This link carries a robot's elbow, forearm and load from the left of its shoulder, and its own weight loads the shoulder motor. Measured left from the robot's mid-plane, the shoulder gearbox's output face lies at 125 mm (160 mm pilot, twelve M12 threads on 124 mm, 3300 N m peak) beyond a fixed flange that ends at 103 mm and a fixed 186 mm case that ends at 120 mm; the elbow gearbox's face lies at 122 mm, 905 mm higher (118 mm pilot, nine M10 threads on 88 mm, 1250 N m peak), and its 140 mm case ends at 117 mm. A 6 mm dowel on each bolt circle clocks the link, and both gearboxes drain their grease through it on their axes. A 23 mm cable bundle is clamped to the outer side 250 and 650 mm up, the folded wrist, reaching 115 mm left, passes the front, and 36 mm shoulder buffers, 155 mm from the axis at 97° behind upright and 175° forward, must stop the link just beyond 100° back and 140° forward; they stand from 80 to 100 mm left. A 36 mm buffer on the elbow, from 76 to 96 mm left, lies 105 mm in front of the elbow's axis and 16 mm above it when the forearm is square to the link, and must stop the forearm just beyond 78° down and 225° up from there; we build 300 a year in oily dust.

Weight at the shoulder rules out iron, so this is a cored sand casting in A356. Its body is a closed box with 8 mm walls, 103 × 154 mm near the shoulder, where the 3300 N m peak gives about 21 MPa.

The middle bows to the rear, its centre 19 mm behind the joint line at 400 mm up, to let the folded wrist past. Both gearbox faces are machined recesses 4 mm deep that centre on the pilots. The screws go in from outside, through a 160 mm well at the shoulder and deep counterbores at the elbow.

A 60 mm groove on the outer face takes the cables, with milled seats for the clamps. Three 40 mm holes in its floor let the core be held and the sand out; they lie near the middle of the section, where bending is least. A 44 mm lug meets the shoulder buffers, and a wedge-shaped one under the elbow meets the elbow's. The hub's rim is faced at 105 mm, 2 mm clear of the fixed flange.

The part in build123d (millimetres):

```python
"""Upper arm, standing upright. The origin is where the shoulder's axis (J2) meets the robot's mid-plane: left is -x, the front is -y, and z runs up to the elbow's axis (J3)."""

from functools import cache
from math import acos, cos, radians, sin, tan
from typing import NamedTuple
from build123d import *

X, Y, Z, O = Vector(1, 0, 0), Vector(0, 1, 0), Vector(0, 0, 1), Vector(0, 0, 0)
PITCH = {3: 0.5, 4: 0.7, 5: 0.8, 6: 1, 8: 1.25, 10: 1.5, 12: 1.75}  # ISO 261, coarse
CLEARANCE = {3: 3.4, 4: 4.5, 5: 5.5, 6: 6.6, 8: 9, 10: 11, 12: 13.5}  # ISO 273, medium
LINK_DOWEL = (6, 16)  # ISO 2338: clocks a link to its reducer or hub
ZERO_MARK = (16, 6)  # at the zero of an axis a 6 mm gauge drops into a notch on each side of the joint
STOCK = 3  # on cast faces that are machined
DRAFT = tan(radians(1.5))


class Holes(NamedTuple):
    """Like holes, from their mouths inward against out: drilled, flat (bottomed), reamed or tapped."""

    points: list
    out: Vector
    d: float
    depth: float
    kind: str = "drilled"
    thread: float = 0
    pitch: float = 0


class Bore(NamedTuple):
    """A round seat. rough: the diameter that is open already; lead: the chamfer of a fit; island: a spigot left standing."""

    points: list
    out: Vector
    d: float
    depth: float
    rough: float = 0
    lead: float = 0
    island: float = 0


class Pocket(NamedTuple):
    """A pocket inside the corners. lead: the chamfer of its mouth; rough: the width that is open already."""

    points: list
    out: Vector
    radius: float
    depth: float
    lead: float = 0
    rough: float = 0


class Facing(NamedTuple):
    """A face that stands free: all inside the corners is taken off."""

    points: list
    out: Vector
    depth: float


class Groove(NamedTuple):
    """An undercut ring between two diameters, open toward the first."""

    points: list
    out: Vector
    mouth: float
    root: float
    depth: float


class Screws(NamedTuple):
    """Like screws. The points lie on the tapped face, and the heads or their washers bear at grip from it, toward out."""

    size: int
    length: int
    points: list
    out: Vector
    grip: float
    standard: str = "ISO4762"
    washer: float = 0

    def tapped(self, through=0, above=0):
        """Blind threads, or threads through a wall of that thickness; above: they start so far outside a curved face."""
        pitch = PITCH[self.size]
        thread = above + (through + 2.5 * pitch if through else round(self.length - self.grip - self.washer + 1.5 * pitch + 0.5))
        return Holes([p + self.out * above for p in self.points], self.out, self.size, thread + 2 * pitch, "tapped", thread, pitch)

    def cleared(self, d=0):
        return Holes([p + self.out * (self.grip + 0.5) for p in self.points], self.out, d or CLEARANCE[self.size], self.grip + 1)

    def sunk(self, d, depth):
        return Holes([p + self.out * (self.grip + depth) for p in self.points], self.out, d, depth, "flat")

    def dowel(self, side=1):
        """The hole that clocks a bolt circle, between its first two screws: in the tapped piece, or (side -1) in the other."""
        centre = sum(self.points, O) / len(self.points)
        a, b = (p - centre for p in self.points[:2])
        return dowel_holes([centre + (a + b).normalized() * a.length], self.out * side)

    def dowel_slot(self, side=1):
        return radial_slot(self.dowel(side), sum(self.points, O) / len(self.points))

    def feet(self):
        return [standing(p, self.out) for p in self.points]

    def places(self):
        return [foot * Pos(0, 0, self.grip) for foot in self.feet()]


def across(out):
    """The direction from which angles about out are counted."""
    return Y if abs(out.X) > 0.999 else (X - out * out.X).normalized()


def standing(point, out=Z, side=None):
    """The place of a piece that stands on the point with its z along out and its x toward side."""
    return Plane(Vector(point), side or across(out), out).location


def ring(centre, out, circle, count, first=0):
    u = across(out)
    turns = [radians(first + 360 * k / count) for k in range(count)]
    return [Vector(centre) + (u * cos(a) + out.cross(u) * sin(a)) * circle / 2 for a in turns]


def square(centre, out, length, width=0, side=None):
    u = side or across(out)
    return [Vector(centre) + u * a * length / 2 + out.cross(u) * b * (width or length) / 2 for a, b in ((-1, -1), (1, -1), (1, 1), (-1, 1))]


def inset(corners, by):
    """The polygon with each side moved inward."""
    points = [Vector(*p) for p in corners]
    hand = 1 if sum(a.cross(b).Z for a, b in zip(points, points[1:] + points[:1])) > 0 else -1
    moved = []
    for before, p, after in zip(points[-1:] + points, points, points[1:] + points[:1]):
        m, n = Z.cross(p - before).normalized() * hand, Z.cross(after - p).normalized() * hand
        moved.append(tuple(p + (m + n) * by / (1 + m.dot(n)))[:2])
    return moved


def at(x, y, z):
    return [Vector(x, y, z)]


def dowel_holes(points, out, dowel=LINK_DOWEL):
    return Holes(points, out, dowel[0], dowel[1] / 2 + 1.5, "reamed")


def radial_slot(hole, centre):
    """A clocking dowel's free end lies in a slot that points at the pilot."""
    mouth = hole.points[0]
    return Pocket(square(mouth, hole.out, hole.d + 2, hole.d + 0.02, (mouth - centre).normalized()), hole.out, hole.d / 2 - 0.01, hole.depth - 1)


def zero_mark(point, out, along, depth=3):
    return Pocket(square(point, out, *ZERO_MARK, along), out, ZERO_MARK[1] / 2 - 0.01, depth)


def seen_from(place, *features):
    """Features that are given in a link's frame, in the frame of a piece at that place."""
    plane = Plane(place)
    return [f._replace(points=[plane.to_local_coords(p) for p in f.points], out=plane.to_local_coords(plane.origin + f.out)) for f in features]


UPPER_ARM = 905
J3 = Z * UPPER_ARM  # from the shoulder's axis up to the elbow's


class Reducer(NamedTuple):
    """Built by its supplier to the robot maker's own sizes. Lengths run from the output face toward the motor."""

    length: float
    output: float
    bore: float
    body: float
    flange: float
    flange_from: float
    flange_to: float
    ratio: float
    name: str
    grams: int


J2_REDUCER = Reducer(83, 160, 44, 186, 230, 22, 45, 135, "cycloidal reducer 230 x 83, 135 to 1, 1320 N m, with main bearings and seal", 15000)
J3_REDUCER = Reducer(76, 118, 34, 140, 165, 53, 67, 115, "cycloidal reducer 165 x 76, 115 to 1, 500 N m, with main bearings and seal", 7100)
HARD_WASHER = {5: (5.3, 10, 1), 8: (8.4, 16, 3), 10: (10.5, 21, 4), 12: (13, 26, 5)}  # under the screws that carry a link: at full preload they press the casting with 220 MPa at most
LID_SHEET = 1.9
TURRET_LEFT = -80
J2_FACE = TURRET_LEFT - J2_REDUCER.flange_to
MARK_WAY, J2_MARK, J3_MARK = Vector(0, 1, -1).normalized(), 125, 86  # from J2 and J3 to their zero marks
ARM_PARTING, ARM_WALL = -138, 8
ARM_ROWS = [  # z, outer x, inner x, front y, rear y, corner radius, blend; the bow to the rear clears the folded forearm
    (20, -186, -107, -96, 96, 10, 0),
    (60, -188, -107, -86, 90, 10, 15),
    (120, -212, -109, -72, 82, 12, 25),
    (400, -213, -115, -46, 84, 14, 130),
    (765, -212, -124, -24, 86, 12, 16),
    (805, -203, -115, -68, 80, 12, 16),
    (870, -174, -115, -68, 70, 12, 25),
    (933, -157, -115, -68, 68, 10, 28),
    (973, -151, -115, -28, 28, 8, 0),
]
ARM_ROOM = (135, 835)
HUB_RIM = -105  # faced, 2 clear of the flange of the J2 reducer
ARM_HUB = [(122, HUB_RIM + STOCK), (123, ARM_PARTING), (122.5, -148), (107, -152), (105.5, -188), (100, -195)]  # r, x
HUB_RECESS, HUB_FLOOR, HUB_FACE, HUB_LID = 160, -152, -192, 196
J3_FACE, J3_RIM = -122, -118
CABLE_Y = 22
GROOVE_FLOOR = -204
GROOVE_WIDTH = 60
CORE_HOLES, CORE_HOLE = (340, 450, 560), 40
CLAMP_LEVELS = (250, 650)
CLAMP = (56, 34, 20)
J2_LUG, J2_LUG_D, J2_LUG_TOP = (-52, 150), 44, -86
J3_LUG, J3_LUG_TOP = [(-19, 784), (50, 794), (41, 825), (-14, 817)], -79
J2_CARRIER_SCREWS = Screws(12, 50, ring(X * J2_FACE, -X, 124, 12), -X, 25, washer=HARD_WASHER[12][2])
J3_CARRIER_SCREWS = Screws(10, 40, ring(J3 + X * J3_FACE, -X, 88, 9, 10), -X, 19, washer=HARD_WASHER[10][2])
DRAIN_FLOOR, DRAIN_WELL = -156, 7  # the grease drains on the axes of J2 and J3
DRAIN_SCREWS = Screws(8, 10, [X * HUB_FLOOR, J3 + X * DRAIN_FLOOR], -X, 0, "ISO7380", 1)
ARM_JIG = [DRAIN_SCREWS.tapped()._replace(depth=30)]
HUB_LID_SCREWS = Screws(5, 10, ring(X * HUB_FACE, -X, 180, 6), -X, LID_SHEET, "ISO7380")
ARM_PLUG_SCREW = Screws(6, 8, at(-112, -46, 216), X, 0)  # closes a thread for the user's cable clamp
CLAMP_SCREWS = Screws(5, 20, [Vector(GROOVE_FLOOR, CABLE_Y + y, z + 4) for z in CLAMP_LEVELS for y in (-20, 20)], -X, 11)
ARM_CUTS = [
    Bore([X * (HUB_RIM + STOCK)], X, 2 * ARM_HUB[1][0] + 4, STOCK, J2_REDUCER.body - 2),
    Bore([X * HUB_RIM], X, J2_REDUCER.body + 6, HUB_RIM - J2_FACE - 4),
    Bore([X * (J2_FACE + 4)], X, J2_REDUCER.output, 4, 0, 1),
    Bore([J3 + X * (J3_RIM + STOCK + 1)], X, 150, STOCK + 1),
    Bore([J3 + X * J3_RIM], X, J3_REDUCER.output, J3_RIM - J3_FACE, 0, 1),
    J2_CARRIER_SCREWS.dowel_slot(-1),
    J3_CARRIER_SCREWS.dowel_slot(-1),
    zero_mark(X * HUB_RIM + MARK_WAY * J2_MARK, X, MARK_WAY),
    zero_mark(J3 + X * (J3_RIM + STOCK + 1) + MARK_WAY * J3_MARK, X, MARK_WAY, STOCK + 1),
    ARM_PLUG_SCREW.sunk(13, 4),
    ARM_PLUG_SCREW.tapped(),
    Bore([X * (HUB_FACE - 18)], -X, HUB_LID + 14, 18, HUB_RECESS - 4),
    J2_CARRIER_SCREWS.sunk(HARD_WASHER[12][1] + 1, 5),
    J2_CARRIER_SCREWS.cleared(),
    HUB_LID_SCREWS.tapped(),
    J3_CARRIER_SCREWS.sunk(HARD_WASHER[10][1] + 1, 62),
    J3_CARRIER_SCREWS.cleared(),
    *[Pocket(square((GROOVE_FLOOR - 11, CABLE_Y, z), -X, CLAMP[0] + 6, CLAMP[2] + 10), -X, 7, 11) for z in CLAMP_LEVELS],
    CLAMP_SCREWS.tapped(),
    Bore([Vector(GROOVE_FLOOR - 2, CABLE_Y, z) for z in CORE_HOLES], -X, CORE_HOLE + 8, 2, CORE_HOLE - 8),
    Bore([Vector(GROOVE_FLOOR, CABLE_Y, z) for z in CORE_HOLES], -X, CORE_HOLE, 9, CORE_HOLE - 8, 0.5),
]


def outline(corners, radius=0):
    """A closed wire round the corners, rounded by one radius or by one for each."""
    points = [Vector(p) for p in corners]
    if not radius:
        return Wire.make_polygon(points)
    radii = radius if isinstance(radius, list) else [radius] * len(points)
    arcs = []
    for before, p, after, r in zip(points[-1:] + points, points, points[1:] + points[:1], radii):
        a, b = (before - p).normalized(), (after - p).normalized()
        half = acos(a.dot(b)) / 2
        arcs.append((p + a * r / tan(half), p + (a + b).normalized() * r * (1 / sin(half) - 1), p + b * r / tan(half)))
    return Wire([e for arc, following in zip(arcs, arcs[1:] + arcs[:1]) for e in (Edge.make_three_point_arc(*arc), Edge.make_line(arc[2], following[0]))])


def prism(corners, way, radius=0):
    return Solid.extrude(Face(outline(corners, radius)), way)


def rod(start, out, d, length, tip=0):
    """A cylinder, or a cone that ends at the diameter tip."""
    plane = Plane(Vector(start), across(out), out)
    return Solid.make_cone(d / 2, tip / 2, length, plane) if tip else Solid.make_cylinder(d / 2, length, plane)


def half_section(profile):
    return Face(Wire.make_polygon([(r, 0, z) for r, z in profile]))


def round_body(profile, centre=O, out=Z):
    """A solid of revolution inside the (radius, level) points."""
    closed = [(0, profile[0][1])] * bool(profile[0][0]) + list(profile) + [(0, profile[-1][1])] * bool(profile[-1][0])
    return standing(centre, out) * Solid.revolve(half_section(closed), 360, Axis.Z)


def skin(plane, stations):
    """A body lofted through (level, corners, radius, blend) stations: straight between them, and rounded over blend at each."""
    rows = [([Vector(*p, level) for p in corners], r if isinstance(r, list) else [r] * len(corners)) for level, corners, r, _ in stations]

    def mix(a, b, share):
        return tuple([u + (v - u) * share for u, v in zip(*pair)] for pair in zip(a, b))

    def toward(a, b, length):
        return mix(a, b, min(length / max((q - p).length for p, q in zip(a[0], b[0])), 0.48))

    spans, start = [], rows[0]
    for before, row, after, (*_, blend) in zip(rows, rows[1:], rows[2:], stations[1:]):
        first, last = toward(row, before, blend), toward(row, after, blend)
        spans += [[start, first]] + [[first, mix(mix(first, last, 0.5), row, 0.5), last]] * bool(blend)
        start = last
    spans.append([start, rows[-1]])
    sides = [face for span in spans for face in Shell.make_loft([outline(*row) for row in span], len(span) == 2).faces()]
    return plane.location * Solid(Shell(sides + [Face(outline(*rows[0])), Face(outline(*rows[-1]))])).fix()


def pad(centre, out, length, width, height, radius, side=None):
    """A drafted boss whose top is length by width."""
    top = [(p.X, p.Y) for p in square(O, Z, length, width)]
    return skin(Plane(standing(centre, out, side)), [(-height, inset(top, -height * 2 * DRAFT), radius, 0), (0, top, radius, 0)])


def pocket_mouth(f):
    place = standing(f.points[0], f.out)
    corners = [(p.X, p.Y) for p in seen_from(place, f)[0].points]
    return skin(Plane(place), [(-f.lead, corners, f.radius, 0), (0, inset(corners, -f.lead), f.radius + f.lead, 0)])


def cutters(feature):
    """What a machined feature takes away."""
    f, depth = feature, feature.depth
    if isinstance(f, (Pocket, Facing)):
        well = prism([p + f.out * 0.02 for p in f.points], -f.out * (depth + 0.02), getattr(f, "radius", 0))
        return [well, pocket_mouth(f)] if getattr(f, "lead", 0) else [well]
    if isinstance(f, Groove):
        profile = [(f.mouth / 2, 0), (f.root / 2, 0), (f.root / 2, -depth), (f.mouth / 2, -depth)]
    elif isinstance(f, Bore) and f.island:
        profile = [(f.island / 2 - f.lead, 0), (f.d / 2, 0), (f.d / 2, -depth), (f.island / 2, -depth)] + [(f.island / 2, -f.lead)] * bool(f.lead)
    elif isinstance(f, Bore):
        profile = [(0, 0), (f.d / 2 + f.lead, 0)] + [(f.d / 2, -f.lead)] * bool(f.lead) + [(f.d / 2, -depth), (0, -depth)]
    else:
        drill = {"tapped": tap_drill(f), "reamed": f.d - 0.2}.get(f.kind, f.d)
        full = {"tapped": f.thread, "reamed": depth - 1}.get(f.kind, 0)
        point = 0 if f.kind == "flat" or drill > 25 else drill / 2 / tan(radians(70))
        profile = [(0, 0), (f.d / 2, 0)] + [(f.d / 2, -full), (drill / 2, -full)] * bool(full) + [(drill / 2, -depth), (0, -depth - point)]
    cutter = Solid.revolve(half_section(profile), 360, Axis.Z)
    return [standing(p, f.out) * cutter for p in f.points]


def tap_drill(holes):
    core = holes.d - holes.pitch
    return round(core + 0.01, 1) if core < 13 else round(core * 2 - 0.01) / 2


def machine(features):
    """Cuts the features from the piece that is being built."""
    add([cutter for feature in features for cutter in cutters(feature)], mode=Mode.SUBTRACT)


def blend_in(builder, body, radius):
    """Adds a boss to the piece that is being built, with a fillet round its foot."""
    add(body)
    fillet(builder.edges(Select.NEW), radius)


def thread(d, pitch, start, end, male=True):
    return {"male": male, "d": d, "pitch": pitch, "from": start, "to": end}


def crested(x0, x1, y0, y1, parting):
    """A box section whose front and rear lean in from the parting."""
    left, right = (parting - x0) * DRAFT, (x1 - parting) * DRAFT
    return [(x0, y0 + left), (parting, y0), (x1, y0 + right), (x1, y1 - right), (parting, y1), (x0, y1 - left)]


def arm_shaft(wall):
    rows = [(z + wall * (0.6 if 700 < z < 820 else -0.5), crested(x0 + wall, x1 - wall, y0 + wall, y1 - wall, ARM_PARTING), max(r - wall, 4), blend) for z, x0, x1, y0, y1, r, blend in ARM_ROWS]
    if not wall:  # the top is rounded over
        z, x0, x1, *_ = ARM_ROWS[-1]
        rows[-1:] = [(*rows[-1][:3], 26), (z + 1, crested(x0 + 4, x1 - 1, -5, 5, ARM_PARTING), 3, 0)]
    return skin(Plane.XY, rows)


def arm_groove(wall):
    return pad((GROOVE_FLOOR - 2 + wall, CABLE_Y, 460), X, GROOVE_WIDTH + 2 * wall, 860, 30, 10)


@cache
def arm_outside():
    with BuildPart() as arm:
        add(arm_shaft(0))
        add(arm_groove(0), mode=Mode.SUBTRACT)
        add(round_body(ARM_HUB, O, X))
        add(round_body([(J2_LUG_D / 2 + 1.5, ARM_PARTING), (J2_LUG_D / 2, J2_LUG_TOP - 5), (J2_LUG_D / 2 - 5, J2_LUG_TOP)], (0, *J2_LUG), X))
        blend_in(arm, skin(Plane.YZ, [(ARM_PARTING, inset(J3_LUG, -1), 6, 0), (J3_LUG_TOP, inset(J3_LUG, 0.6), 6, 0)]), 4)
        add(round_body([(HUB_RECESS / 2 + 2, -215), (HUB_RECESS / 2, HUB_FLOOR - 4), (HUB_RECESS / 2 - 4, HUB_FLOOR)], O, X), mode=Mode.SUBTRACT)
        add([rod(p - X * DRAIN_WELL, X, 24, 16, 28) for p in (X * J2_FACE, J3 + X * J3_FACE)] + [rod(J3 + X * DRAIN_FLOOR, -X, 22, 20, 25)], mode=Mode.SUBTRACT)
        add(round_body([(77, J2_FACE + STOCK), (78, J2_FACE + 7), (92, J2_FACE + 7), (93, -100)], O, X), mode=Mode.SUBTRACT)
    return arm.part


@cache
def arm_room():
    with BuildPart() as room:
        add(arm_shaft(ARM_WALL))
        add(prism(square((-160, 0, ARM_ROOM[0]), Z, 300), Z * (ARM_ROOM[1] - ARM_ROOM[0])), mode=Mode.INTERSECT)
        add(arm_groove(ARM_WALL), mode=Mode.SUBTRACT)
        add([pad((GROOVE_FLOOR + 17, CABLE_Y, z + 4), X, 58, 18, 14, 6) for z in CLAMP_LEVELS], mode=Mode.SUBTRACT)
        add(rod(ARM_PLUG_SCREW.points[0], -X, 26, 17, 16), mode=Mode.SUBTRACT)
        add([rod((-190, CABLE_Y, z), -X, CORE_HOLE - 5, 55, CORE_HOLE - 8) for z in CORE_HOLES])
    return room.part


casting = arm_outside() - arm_room()
features = ARM_CUTS + ARM_JIG

with BuildPart() as piece:
    add(casting)
    machine(features)

result = piece.part
```
